- Closes one narrow side of a flat, ultra-high-vacuum valve body and serves as the track for a sliding carriage.
- Stands between two 3 mm stainless walls whose inner faces are 22 mm apart. Its outer face is flush with their edges, 96 mm from the body's centre line; its inner face is at 90 mm.
- Runs the body's full height of 411 mm. A 6 mm thick bottom strip butts against its inner face at the lower end, and a flange sits on its upper end.
- A 5 mm wide roller runs on the inner face, 4.1 to 9.1 mm to one side of the mid-plane. It presses with 260 N in work, and about 3.4 kN if the carriage jams.
- The joints must be vacuum-tight, with no trapped gap inside. A torch reaches them only from outside.
- 1,200 a year.

The joint decides this part. A weld from outside will not go through a 6 mm edge, and what stays unwelded would be a gap that holds gas. So both long edges are relieved on the vacuum side, 2.5 mm wide, down to a 2.5 mm lip. The weld melts right through the lip and its root lies open to the vacuum.

The relief leaves a 17 mm wide track, so the roller bears on 4.4 mm of its 5 mm. A wider relief would take more of that. The last 6 mm at each end stay full, where the bottom strip and the top flange join; the short laps left there open into the relief. The relief ends in the cutter's 5 mm radius.

The blank is laser-cut from 6 mm 304 plate, which welds readily to the walls. Its edges are then milled, because the 22 mm width sets the distance between the walls.

The part in FreeCAD (millimetres):

```python
"""Side strip, lying on its outer face: z = 0 is 96 mm from the body's centre line, z = 6 is the roller's track, and x runs along the body's height from the strip's middle."""

import FreeCAD as App
import Part
from FreeCAD import Vector

FLANGE_D = 202.5
AXIS = FLANGE_D / 2
BODY_T = 28
BOTTOM = AXIS - 99
WALL_T, STRIP_T, SEAM_LIP, SEAM_W, SEAM_R = 3, 6, 2.5, 2.5, 5
ROOM_T = BODY_T - 2 * WALL_T
MOUTH = AXIS + 312
SIDE_STRIP = (MOUTH - BOTTOM, STRIP_T)


def strip(length, solid_end):
    """Both edges are relieved on the vacuum side to a lip, which is welded right through from outside: the root lies open, and short laps are left only at the solid ends."""
    bar = Part.makeBox(length, ROOM_T, STRIP_T, Vector(-length / 2, -ROOM_T / 2, 0))
    end = length / 2 - solid_end
    x = end - SEAM_R
    z = SEAM_LIP + SEAM_R
    for y in (-ROOM_T / 2, ROOM_T / 2 - SEAM_W):
        a = Vector(-x, y, z - SEAM_R)
        b = Vector(x, y, z - SEAM_R)
        c = Vector(x, y, z + SEAM_R)
        d = Vector(-x, y, z + SEAM_R)
        slot = Part.Wire([
            Part.LineSegment(a, b).toShape(),
            Part.Arc(b, Vector(end, y, z), c).toShape(),
            Part.LineSegment(c, d).toShape(),
            Part.Arc(d, Vector(-end, y, z), a).toShape(),
        ])
        bar = bar.cut(Part.Face(slot).extrude(Vector(0, SEAM_W, 0)))
    return bar


result = strip(*SIDE_STRIP)
Part.show(result)
```
